- Front shell of a robot's torso, from 174 mm below the shoulder axis to 165 mm above. Datum: that axis, on the robot's centreline.
- It screws to the shoulder box's side faces, at x = ±86, with M3 at 64 mm ahead and ±62 mm in height. Collars 146 mm across come out at the sides, and widen to 154 mm from x = ±94.5.
- A touch screen with glass of 148 by 222 mm shows in front, centred 36 mm below the axis. Its four tabs lie at ±60 and ±121 mm from its centre.
- A computer with a 60 mm fan, centred 17 mm below the axis, reaches 140 mm ahead of it and needs fresh air.
- The neck, 60 mm ahead, carries a camera and turns within 80 mm. A rear shell meets this one there, but in line with the axis from 90 mm above it downward.
- Indoor rental use: it will be knocked and replaced.
- 100 a year, with no money for a large mould.

With no mould to be had, the shell is printed in PETG, smoothed and painted, so a replacement is simply another print. Its wall is 2.5 mm. The front stands 165 mm ahead of the axis, which leaves air between screen and computer.

The screen's glass sits in an opening with 0.3 mm of play all round. Four bosses, 8 mm long, take thread-forming screws from behind, so none show. At the sides, pads bridge the gap to the shoulder box, and their screw heads are sunk. At the top, two M4 screws draw the shell to the rear one, and the two close round a 90 mm opening for the neck.

Air enters by six slots of 4 by 80 mm on each side, level with the computer. They give about 3,800 mm², twice the open area of a 60 mm fan, so they don't throttle it.

The model, in FreeCAD:

```python
"""Chest cover. The origin lies on the floor, 955 below the shoulder axis; z is up, and -y is ahead."""

import FreeCAD as App
import Part
from FreeCAD import Vector

GAUGE_16 = 1.52
CLEARANCE = {3: 3.4, 4: 4.5, 5: 5.5, 6: 6.6}
COUNTERBORE = {3: 6.2, 4: 7.6, 5: 9.5, 6: 11}
COVER_WALL = 2.5
TAPPING_PILOT = 2.3
COVER_HALF = 87.5
SHOULDER_Z = 955
BOX_HALF = COVER_HALF - GAUGE_16
BOX_TOP = 1030
SHELL_SCREWS = [(-64, z) for z in (-62, 62)]  # about the shoulder's axis
TORSO_HALF, TORSO_LOW, TORSO_CREASE, TORSO_BROW, TORSO_TOP, TORSO_EDGE = 94, 585, 781, 1056, 1079, 8
WAIST_HALF, WAIST_FRONT = 90.5, -94.5
CHEST_FRONT, CHEST_BACK, HAT_DEEP, NECK_WELL = -165, 96.5, 60, 90
NECK_Y, SEAM_STEP = -60, 1045  # the neck stands forward, so that the camera sees past the brow to 61 degrees down
VENTS, VENT = range(-146, -95, 10), (4, 80)  # air comes in at both sides of the computer
HAT_HALF, HAT_TOP, HAT_EDGE, HAT_SCREWS = 73, 1120, 13, [(-65, 1095), (65, 1095)]
SCREEN, SCREEN_Z = (148, 222), 919
SCREEN_TABS = [(x, y) for x in (-60, 60) for y in (-121, 121)]
BOSS_H = 8
COMPUTER_Z = 938
COLLAR_SEAT = 146


def inset(points, by):
    """The corners of a counterclockwise outline, with its sides moved inwards."""
    corners = []
    for before, here, after in zip(points[-1:] + points[:-1], points, points[1:] + points[:1]):
        m = Vector(before[1] - here[1], here[0] - before[0], 0).normalize()
        n = Vector(here[1] - after[1], after[0] - here[0], 0).normalize()
        corners.append(Vector(here[0], here[1], 0) + (m + n) * (by / (1 + m.dot(n))))
    return corners


def prism(points, along):
    return Part.Face(Part.makePolygon(points + points[:1])).extrude(along)


def rounded_box(wide, deep, high, corner, length, r):
    """A box with its four edges of the given length rounded."""
    box = Part.makeBox(wide, deep, high, corner)
    return box.makeFillet(r, [e for e in box.Edges if abs(e.Length - length) < 1e-6])


def rod(d, start, end):
    return Part.makeCylinder(d / 2, (end - start).Length, start, end - start)


def counterbored(size, mouth, head, end):
    return [rod(CLEARANCE[size], head, end), rod(COUNTERBORE[size], mouth, head)]


def torso_skin(wall):
    """The torso with the neck's housing on top, running on below its rim; with wall, the room inside."""
    below = 0.2
    low, waist = TORSO_LOW - below * (TORSO_CREASE - TORSO_LOW), WAIST_HALF - below * (TORSO_HALF - WAIST_HALF)
    half = [(waist, low), (TORSO_HALF, TORSO_CREASE), (TORSO_HALF, TORSO_BROW - 10), (TORSO_HALF - 9, TORSO_TOP)]
    front = half + [(-x, z) for x, z in half[::-1]]
    side = [(WAIST_FRONT + below * (WAIST_FRONT - CHEST_FRONT), low), (CHEST_BACK, low), (CHEST_BACK, TORSO_TOP),
            (NECK_Y - HAT_DEEP + 15, TORSO_TOP), (NECK_Y - HAT_DEEP - 15, TORSO_BROW + 2), (CHEST_FRONT, TORSO_BROW), (CHEST_FRONT, TORSO_CREASE)]
    # a sharp core, grown outwards with round edges
    core = prism([Vector(p.x, 200, p.y) for p in inset(front, TORSO_EDGE)], Vector(0, -400, 0))
    core = core.common(prism([Vector(-100, p.x, p.y) for p in inset(side, TORSO_EDGE)], Vector(200, 0, 0)))
    trunk = core.Solids[0].makeOffsetShape(TORSO_EDGE - wall, 1e-4, inter=True, join=0)

    wide, deep, bottom = HAT_HALF - wall, HAT_DEEP - wall, BOX_TOP - 10
    hat = Part.makeBox(2 * wide, 2 * deep, HAT_TOP - wall - bottom, Vector(-wide, NECK_Y - deep, bottom))
    hat = hat.makeFillet(HAT_EDGE - wall, hat.Edges)
    return hat.fuse(trunk).removeSplitter()


def torso_shell():
    shell = torso_skin(0).cut(torso_skin(COVER_WALL))
    shell = shell.cut([
        rod(COLLAR_SEAT + 1, Vector(-100, 0, SHOULDER_Z), Vector(100, 0, SHOULDER_Z)),
        rod(NECK_WELL, Vector(0, NECK_Y, TORSO_TOP), Vector(0, NECK_Y, HAT_TOP)),
    ])
    pads, holes = [], []
    for way in (1, -1):  # pads and screws at the sides
        for y, z in SHELL_SCREWS:
            foot, head, rim, mouth = [Vector(way * x, y, SHOULDER_Z + z)
                                      for x in (BOX_HALF, BOX_HALF + 3, TORSO_HALF - 1.5, 100)]
            pads.append(rod(12, foot, rim))
            holes += counterbored(3, mouth, head, foot)
    return shell.fuse(pads).cut(holes)


# the quarter ahead of the seam
low, top = TORSO_CREASE + 0.2, HAT_TOP + 1
quarter = Part.makeBox(200, 200, SEAM_STEP - low, Vector(-100, -200, low))
quarter = quarter.fuse(Part.makeBox(200, 200 + NECK_Y, top - SEAM_STEP, Vector(-100, -200, SEAM_STEP)))
cover = torso_shell().common(quarter)

# screen
wide, high, deep = SCREEN[0] + 0.6, SCREEN[1] + 0.6, COVER_WALL + 2
cover = cover.cut(rounded_box(wide, deep, high, Vector(-wide / 2, CHEST_FRONT - 1, SCREEN_Z - high / 2), deep, 4))
bosses, pilots = [], []
for x, z in SCREEN_TABS:
    start, inside, end = [Vector(x, CHEST_FRONT + d, SCREEN_Z + z) for d in (1, COVER_WALL, COVER_WALL + BOSS_H)]
    bosses.append(rod(7, start, end))
    pilots.append(rod(TAPPING_PILOT, inside, end))
cover = cover.fuse(bosses).cut(pilots)

# hat screws
pads, holes = [], []
for x, z in HAT_SCREWS:
    seam, head, end, mouth = [Vector(x, NECK_Y - d, z) for d in (0, 10, HAT_DEEP - 7, HAT_DEEP)]
    pads.append(rod(13, seam, end))
    holes += counterbored(4, mouth, head, seam)
cover = cover.fuse(pads).cut(holes)

# vents
cover = cover.cut([
    rounded_box(200, VENT[0], VENT[1], Vector(-100, y - VENT[0] / 2, COMPUTER_Z - VENT[1] / 2), 200, 1.9)
    for y in VENTS
])

result = cover.removeSplitter()
Part.show(result)
```
